The compressed-air hose screws onto the foot of a spray gun's grip. We need the connector between them.

On the gun side there is an M12x1 thread in anodised aluminium, 16.5 mm deep, under a flat boss 18.6 mm across. On the hose side there is a G1/4 union nut to ISO 228, whose nipple seals on a 60° cone. Between them, the connector also carries a snap-on colour ring, 3.8 mm wide, that seats on a 12 mm diameter.

Hoses are changed daily, so the connector must not unscrew from the gun or wear out. It passes 300 L/min of free air at 2 bar and holds 12 bar. It is also the gun's only path to earth. Expect knocks on concrete and solvent on the hands that hold it. 20,000 a year.

Daily threading and knocks rule out aluminium for this part. Brass C360 turns quickly from 14 mm hexagon bar, conducts to earth and takes chrome plating.

The M12 end is 14 mm long and is set in sealant, so that it stays put when the hose nut is loosened. Sealant and anodising both insulate, so as drawn this joint does not surely earth the gun. Before it is made, the boss must get a seat of bare metal on which the hexagon is tightened: the body's designer is asked to face the boss after anodising, 17 mm across and 0.1 mm deep. In a 14 mm seat of that depth the hexagon's corners would catch on the anodised rim; 17 mm clears them by 0.4 mm all round. The gun's earth hangs on this seat, so it must stay dry: sealant goes only on the first 8 mm of the thread, counted from its tip. The hexagon takes a common spanner, and its 16.2 mm corners stay within the boss.

The hexagon is 10.5 mm high. A groove in it, 12 mm in diameter and 4.0 mm wide, takes the colour ring. Beyond a 2 mm relief comes 10 mm of G1/4 thread, with the 60° cone in its mouth.

The bore is 8 mm from the hose side and narrows to 6 mm just before the M12 thread, where the wall is needed. At 2 bar the air runs there at 1.67 L/s / 28.3 mm² = 59 m/s, a small loss. In the relief behind the G1/4 thread the wall is about 1.6 mm.

The model, in OpenSCAD:

```openscad
// Air inlet.

$fn = 96;
eps = 0.01;

AIR_THREAD = [13.157, 1.337];  // G1/4 male, ISO 228, for the hose
INLET_THREAD = [12, 1];
RELIEF = 1.6;
HEX = 14;
INLET_HEX_L = 10.5;
INLET_OUT = 22.5;
INLET_MOUTH_D = 10;
INLET_IN = 14;
INLET_BORE = [8, 19.5, 118];
INLET_THROAT = 6;
TAG_Z = 4;
TAG_W = 3.8;
TAG_BORE = 12;

// Height of a drill's cone over the diameter d.
function point(d, angle = 118) = d / 2 / tan(angle / 2);

// Diameter of the relief behind a male thread.
function root(thread) = round(10 * (thread[0] - 1.4 * thread[1])) / 10;

function corners_of(across) = across / cos(30);

thread = INLET_THREAD[0];
hose = AIR_THREAD[0];
corners = corners_of(HEX);
flats = HEX - 0.2;
bore_d = INLET_BORE[0];
bore_depth = INLET_BORE[1];
bore_angle = INLET_BORE[2];
bore_z = INLET_OUT - bore_depth;

// Half the section, through [diameter, z]
profile = [
    [INLET_THROAT, -INLET_IN],
    [thread - 2 * 0.7, -INLET_IN],
    [thread, -INLET_IN + 0.7],
    [thread, -RELIEF],
    [root(INLET_THREAD), -RELIEF],
    [root(INLET_THREAD), 0],
    [flats, 0],  // this face earths the gun on the boss's bare seat
    [corners, 0.7],
    [corners, TAG_Z],
    [TAG_BORE, TAG_Z],
    [TAG_BORE, TAG_Z + TAG_W + 0.2],
    [corners, TAG_Z + TAG_W + 0.2],
    [corners, INLET_HEX_L - 0.7],
    [flats, INLET_HEX_L],
    [root(AIR_THREAD), INLET_HEX_L],
    [root(AIR_THREAD), INLET_HEX_L + 2],
    [hose, INLET_HEX_L + 2],
    [hose, INLET_OUT - 0.9],
    [hose - 2 * 0.9, INLET_OUT],
    [INLET_MOUTH_D, INLET_OUT],
    [bore_d, INLET_OUT - point(INLET_MOUTH_D - bore_d, 60)],  // 60 degree cone seat for the hose nipple
    [bore_d, bore_z],
    [INLET_THROAT, bore_z - point(bore_d - INLET_THROAT, bore_angle)],
];

module inlet() {
    rotate_extrude()
        polygon([for (p = profile) [p[0] / 2, p[1]]]);
}

module chips() {
    translate([0, 0, -eps])
        linear_extrude(INLET_HEX_L + 2 * eps)
            difference() {
                circle(r = HEX);
                circle(d = corners, $fn = 6);
            }
}

difference() {
    inlet();
    chips();
}
```
